A robot joint turns on a servo at one end of its axis and on a plain plastic bush at the other. This part is the journal inside that bush. Distances are in mm from the flat plate it stands on.

- The bush has a 6 bore and lies between 6.5 and 10.5 from the plate.
- The bush must be able to slide 1 further out, so that errors in the fork don't load the servo endwise.
- An M3 screw with a 6.9 flange passes through, clamps the part to the plate and keeps the bush on.
- The plate has a 4.2 hole under the part, filled by a press-in nut.
- It goes in last, pushed through the bush from outside.
- Load: 16 N sideways at the bush; slow swings of ±60°, dry, without grease.
- Quantity: 160 a year.

The bush ends at 10.5 mm and needs 1 mm of travel, so the spacer is 11.5 mm long. The screw's flange then stops the bush without pinching it.

I turn it from 6061 bar at 5.92 mm diameter. Hard anodising takes 0.03 mm of the 0.08 mm play and gives the plastic a hard surface to run on without grease. The pressure is low: 16 / (5.92 × 4) = 0.7 MPa.

The 3.1 mm bore clears the M3 screw. As a post standing on the plate, the spacer sees 16 × 8.5 = 136 N mm, about 7 MPa in the tube. A 0.3 mm chamfer at each end leads it into the bush, and leaves a 5.3 mm seat that still overlaps the plate's 4.2 mm hole.

The model, in CadQuery:

```python
"""Pivot spacer, drawn from the screw's end at z = 0 to the plate at z = SPACER_LENGTH; both ends are alike.

The carrier is the plate. CARRIER_TOP, CARRIER_UNDER and SPACER_END are heights from the robot's centre line.
"""

import cadquery as cq

SHEET = 1.5  # thickness of the plate and of the robot's frame
HALF = 27  # from the robot's centre line to the outside of its frame
INSIDE = HALF - SHEET
POST_LENGTH = 40
BUSH_BORE = 6
BUSH_FLANGE = (12, 1)
CARRIER_TOP = INSIDE - POST_LENGTH
CARRIER_UNDER = CARRIER_TOP - SHEET
PIVOT_FLOAT = 1
SPACER_END = -INSIDE - BUSH_FLANGE[1] - PIVOT_FLOAT
SPACER_LENGTH = CARRIER_UNDER - SPACER_END
SPACER_D, SPACER_BORE, SPACER_CHAMFER = BUSH_BORE - 0.08, 3.1, 0.3  # anodising takes up 0.03 of the play

spacer = (
    cq.Workplane("XY")
    .circle(SPACER_D / 2)
    .extrude(SPACER_LENGTH)
    .edges("%CIRCLE")
    .chamfer(SPACER_CHAMFER)
    .faces(">Z")
    .workplane(origin=(0, 0, SPACER_LENGTH))
    .hole(SPACER_BORE)
)

result = spacer
```
